Leads water, leaves and grit from a cleaner's mouth to its bag.
- Datum: tube axis, z up from the floor; x forward, y left, in mm.
- Must pass 30 mm debris.
- Mouth: socket Ø37.4, z 24 to 32, with a Ø32 hole below.
- Frame deck: top at z 83, No. 10 screws at y ±33. The tube is lowered through a Ø42 opening with a bay 54 wide on its left.
- Jet nozzle: Ø10 body from the left at z 56, flange at y 25.5, No. 6 screws at x ±21.5. Its Ø6.2 spout points up at y 19, to z 64.
- Cover: a No. 10 screw at x 37 from above, seat at z 197.4; keyhole at z 209, Ø56 with a slot 25.5 wide running back from it, through which the brace's lug passes.
- Feed pipe's brace: face on y 0, No. 6 screws at x −33, z 222 and 236.
- Bag cuff: for Ø52, z 211 to 262, notched 26 wide at the rear up to z 243 for the brace; must not slip off.
- 40 N sideways at the top, when lifted.
- Sun, chlorine; 30,000 a year.

The spout must not narrow the passage, so it stands in a flute moulded into the left wall. The inlet is 31.75 mm, and the spout's near side lies 15.9 mm from the axis, just outside that bore.

Above z 70 the bore widens from 32 to 46 mm over 135 mm, about 3° a side. That is gentle enough to slow the flow without it breaking away from the wall. The outside grows with it to 52 mm for the cuff, and a bead 1.5 mm high at z 262.5 stops the cuff sliding off.

Forty newtons at the top give 40 × 183 = 7.3 N m just above the deck, or about 3 MPa in the 2.4 mm wall.

I mould it in ASA for the sun. The mould splits lengthwise, so ears, lugs and nozzle pad come out with it, and a long core from the top meets a short one, 16 mm deep, from the foot at the throat, where the bore is narrowest. Every screw hole is cored.

CAD program (CadQuery, mm):

```python
"""Vacuum tube."""

import math
import cadquery as cq

DRAFT = 1
WALL = 3
TYRE_D = 180
AXLE_Z = TYRE_D / 2
WHEELBASE = 256
FRONT_X = WHEELBASE / 2
MODULE = 1
PINION_TEETH = 10
RING_TEETH = 150
GEAR_CENTRES = MODULE * (RING_TEETH - PINION_TEETH) / 2
SHAFT_X = FRONT_X - GEAR_CENTRES
LEFT_X = SHAFT_X - GEAR_CENTRES
FOOT_H = 14
COVER_WALL = 2.6
COVER_SCREW_X = 25
COVER_SEAT_Z = 200
MOUTH_Z = 24
DECK_Z = AXLE_Z - FOOT_H / 2
BOSS_D = 10
BOSS_L = 13
TUBE_X, INLET_D, TUBE_D, TUBE_TOP = LEFT_X, 31.75, 52, 269
BEAD_Z, BEAD_H = 262.5, 1.5  # the bag's cuff is drawn shut under this bead
THROAT_D, THROAT_Z, FLARE_FROM, FLARE_TO, TUBE_EAR_Y = 37, 40, 70, 205, 33
NOZZLE_Z = 56
NOZZLE_PAD_Y = 25.5
NOZZLE_SCREW_X = 21.5
NOZZLE_D = 10
FLUTE_Y, FLUTE_R, FLUTE_FOOT = 12, 9.2, 49  # the jet stands in a flute of the wall, so that all that passes the inlet passes the throat
BRACE_Z = 229
BRACE_H = 26
BRACE_SCREW_X = -45
BRACE_SCREW_PITCH = 14
PILOT_10 = 3.8
CLEAR_10 = 5.4
PILOT_6 = 2.8
PILOT_DEPTH = 11.5
BRACE_SCREWS = (BRACE_Z - BRACE_SCREW_PITCH / 2, BRACE_Z + BRACE_SCREW_PITCH / 2)
TUBE_FOOT = MOUTH_Z + 0.4
UP = (0, 0, 1)
DOWN = (0, 0, -1)
RIGHT = (0, -1, 0)


def slope(length, degrees=DRAFT):
    """How far a drafted face leans over that length."""
    return length * math.tan(math.radians(degrees))


def core_pin(d, tip, mouth):
    """Corners of a cored bore of diameter d at its tip, which opens toward its mouth."""
    return [(0, tip), (d / 2, tip), (d / 2 + slope(abs(mouth - tip), 0.6), mouth), (0, mouth)]


def pilot_hole(d, depth):
    """Corners of a cored hole for a tapping screw, d wide at half its depth, its mouth at 0."""
    return core_pin(d - slope(depth, 0.6), depth, 0)


def round_feature(points, origin, way):
    """A round feature, revolved from (radius, height) corners; its height runs that way from origin."""
    across = cq.Vector(0, 0, -1) if abs(way[2]) < 0.5 else cq.Vector(1, 0, 0)
    plane = cq.Plane(origin, across, across.cross(cq.Vector(*way)))
    return cq.Workplane(plane).polyline(points).close().revolve(360, (0, 0, 0), (0, 1, 0))


def venturi_bore():
    """Inlet, throat and diffuser of the vacuum tube."""
    inlet, top = INLET_D / 2, TUBE_D / 2 - WALL
    return [(inlet + 0.2, TUBE_FOOT), (inlet, THROAT_Z), (inlet + 0.35, FLARE_FROM), (top, FLARE_TO), (top + 0.5, TUBE_TOP)]


def venturi_flute(wall):
    """The flute in the tube's left wall, from under the jet to where the diffuser takes it up; with a wall, its outside."""
    r = FLUTE_R + wall
    return round_feature([(0, FLUTE_FOOT - 5 - wall), (r - 7, FLUTE_FOOT - 5 - wall), (r, FLUTE_FOOT - 0.6 * wall),
                          (r + slope(FLARE_TO - FLUTE_FOOT, 0.6), FLARE_TO), (0, FLARE_TO)],
                         (0, FLUTE_Y, 0), UP)


throat, top, foot = THROAT_D / 2, TUBE_D / 2, TUBE_FOOT
lug, seat, screw = COVER_SCREW_X - TUBE_X, COVER_SEAT_Z - COVER_WALL, BRACE_SCREW_X - TUBE_X

tube = round_feature([(0, foot), (throat - 0.6, foot), (throat, foot + 0.6), (throat, FLARE_FROM), (top, FLARE_TO), (top, BEAD_Z), (top + BEAD_H, BEAD_Z + 0.1),
                      (top + BEAD_H, BEAD_Z + 1.6), (top - 0.6, TUBE_TOP), (0, TUBE_TOP)], (0, 0, 0), UP)
tube = tube.union(venturi_flute(WALL - 0.4))

# ears on the frame
tube = tube.union(cq.Workplane("XY", origin=(0, 0, DECK_Z)).slot2D(2 * TUBE_EAR_Y + 12, 12, 90).extrude(WALL))

# lug for the cover's screw
tube = tube.union(cq.Workplane("XY", origin=(lug, 0, seat - BOSS_L)).circle(BOSS_D / 2).extrude(BOSS_L))
tube = tube.union(
    cq.Workplane("XZ")
    .polyline([(throat, seat - 2 * BOSS_L - 8), (lug - 2.5, seat - BOSS_L), (lug - 2.5, seat - 1), (throat, seat - 1)])
    .close()
    .extrude(WALL / 2, both=True)
)

# lug for the brace
tube = tube.union(
    cq.Workplane("ZX").center(BRACE_Z, screw + 4).rect(BRACE_H - 2, 18).extrude(WALL).edges("|Y").fillet(3)
)
tube = tube.union(
    cq.Workplane("ZX").pushPoints([(z, screw) for z in BRACE_SCREWS]).circle(4).extrude(10, taper=DRAFT)
)

# pad and bosses for the nozzle
tube = tube.union(
    cq.Workplane("ZX").center(NOZZLE_Z + 2.5, 0).slot2D(22, 17).extrude(NOZZLE_PAD_Y, taper=DRAFT)
)
tube = tube.union(
    cq.Workplane("ZX").center(NOZZLE_Z, 0).rect(WALL, 2 * NOZZLE_SCREW_X).extrude(NOZZLE_PAD_Y, taper=DRAFT)
)
tube = tube.union(
    cq.Workplane("ZX")
    .pushPoints([(NOZZLE_Z, -NOZZLE_SCREW_X), (NOZZLE_Z, NOZZLE_SCREW_X)])
    .circle(4)
    .extrude(NOZZLE_PAD_Y, taper=DRAFT)
)

tube = tube.cut(round_feature([(0, foot), *venturi_bore(), (0, TUBE_TOP)], (0, 0, 0), UP))
tube = tube.cut(venturi_flute(0))
tube = tube.cut(
    cq.Workplane("XZ", origin=(0, NOZZLE_PAD_Y, NOZZLE_Z + 2.5))
    .slot2D(16, NOZZLE_D + 0.8, 90)
    .extrude(10, taper=DRAFT)
)
for way in (1, -1):
    tube = tube.cut(round_feature(pilot_hole(PILOT_6, NOZZLE_PAD_Y - WALL), (way * NOZZLE_SCREW_X, NOZZLE_PAD_Y, NOZZLE_Z), RIGHT))
for z in BRACE_SCREWS:
    tube = tube.cut(round_feature(pilot_hole(PILOT_6, 10), (screw, 10, z), RIGHT))
tube = tube.cut(
    cq.Workplane("XY", origin=(0, 0, DECK_Z))
    .pushPoints([(0, TUBE_EAR_Y), (0, -TUBE_EAR_Y)])
    .circle(CLEAR_10 / 2)
    .extrude(WALL)
)
tube = tube.cut(round_feature(pilot_hole(PILOT_10, PILOT_DEPTH), (lug, 0, seat), DOWN))

result = tube
```
